- Shuts the lower part of a battery bay in the back of a prosthetic shank, and holds the foam-bedded pack in.
- A yoke that stays in place bridges the bay. Datum: the centre line of the frame's flat rear face, at the yoke's lower end.
- The yoke's tunnel is 46.4 mm wide. Inside it, 38 mm above the datum, this cover meets an upper one.
- The bay is 45 mm wide and ends 85 mm below the datum.
- The frame is 60 mm wide down to 64 mm below the datum, then narrows to 50 mm at 85 mm.
- M3 threads lie 26.25 mm to either side, 6 and 65 mm below the datum.
- A swinging tube stays at least 5 mm from the rear face on the centre line.
- The cover must come off downward with the yoke in place.
- Sweat and odd splashes; five a year.

The cover has to slide out from under a yoke, so it is flat and has a tongue. The tongue is 46 mm wide, 0.2 mm clear of the tunnel on each side, and reaches up to the seam. Below the yoke the plate widens to 60 mm to reach the screws in the frame's side walls. Its shoulders stop 0.5 mm short of the yoke. A plate that was wide both above and below the yoke could never be drawn through the tunnel, so the bay needs two covers.

The lower end tapers to 46 mm with the frame and laps the end of the bay by 1 mm.

It is 1 mm 5052-H32, which leaves ample room before the swinging tube. Laser cutting gives the outline and four 3.4 mm holes in one step. Tumbling breaks the edges, and the piece is anodised all over because it has no fits to mask.

The part in CadQuery (millimetres):

```python
"""Lower cover. Flat: X across the leg, Y up from the knee axis, Z rearward from the frame's rear face.

The brief's datum, the yoke's lower end, lies at Y = -226.
"""

import math
import cadquery as cq

SHANK = 430
TOES_DOWN = 45
KNEE_CRANK, KNEE_CRANK_DIP = 40, 55  # points forward and down
ANKLE_CRANK, ANKLE_CRANK_DIP = 58, 8  # points back and down
SIDES = (-1, 1)


def polar(radius, degrees):
    return cq.Vector(radius * math.cos(math.radians(degrees)), radius * math.sin(math.radians(degrees)))


KNEE_PIN = polar(KNEE_CRANK, 180 + KNEE_CRANK_DIP)  # seen from the side: X is y, Y is z
CLEARANCE = {2.5: 2.9, 3: 3.4, 4: 4.5, 5: 5.5, 6: 6.6, 10: 10.5}
FRAME_W = 60
FRONT = -4
BACK = 28.5
BAY_W = 45
BAY_END = -311
WALL_X = (FRAME_W + BAY_W) / 4
TAPER_TOP = -290
TAPER_W = 50
SHEET_T = 1
COVER_TONGUE_W = 46
COVER_SEAM = -188  # both covers are short enough to be tumbled
LOWER_COVER_SCREWS = [(s * WALL_X, z) for z in (-232, -291) for s in SIDES]

# From the frame to the pivot
FRONT_YOKE_HEIGHT = 32
REAR_YOKE_HEIGHT = 37
YOKE_L = 54
KNEE_PIVOT = cq.Vector(FRONT - FRONT_YOKE_HEIGHT, -229)
SHORTEST = (KNEE_PIN - KNEE_PIVOT).Length  # either drive from pivot to crank pin, drawn right in
HEEL_HIGH = polar(ANKLE_CRANK, TOES_DOWN - ANKLE_CRANK_DIP)
ANKLE_PIVOT = cq.Vector(
    BACK + REAR_YOKE_HEIGHT,
    round(HEEL_HIGH.y - SHANK + math.sqrt(SHORTEST**2 - (BACK + REAR_YOKE_HEIGHT - HEEL_HIGH.x) ** 2)),
)


def mirrored(half):
    return half + [(-x, y) for x, y in reversed(half)]


shoulder = ANKLE_PIVOT.y - (YOKE_L / 2 + 0.5)
half = [
    (TAPER_W / 2 - 2, BAY_END - 1),
    (FRAME_W / 2, TAPER_TOP - 2),
    (FRAME_W / 2, shoulder),
    (COVER_TONGUE_W / 2, shoulder),
    (COVER_TONGUE_W / 2, COVER_SEAM),
]
outline = mirrored(half)

flat = (
    cq.Sketch()
    .polygon(outline + outline[:1])
    .vertices("not >Y")
    .fillet(1)
    .reset()
    .push(LOWER_COVER_SCREWS)
    .circle(CLEARANCE[3] / 2, mode="s")
    .reset()
)

result = cq.Workplane("XY").placeSketch(flat).extrude(SHEET_T)
```
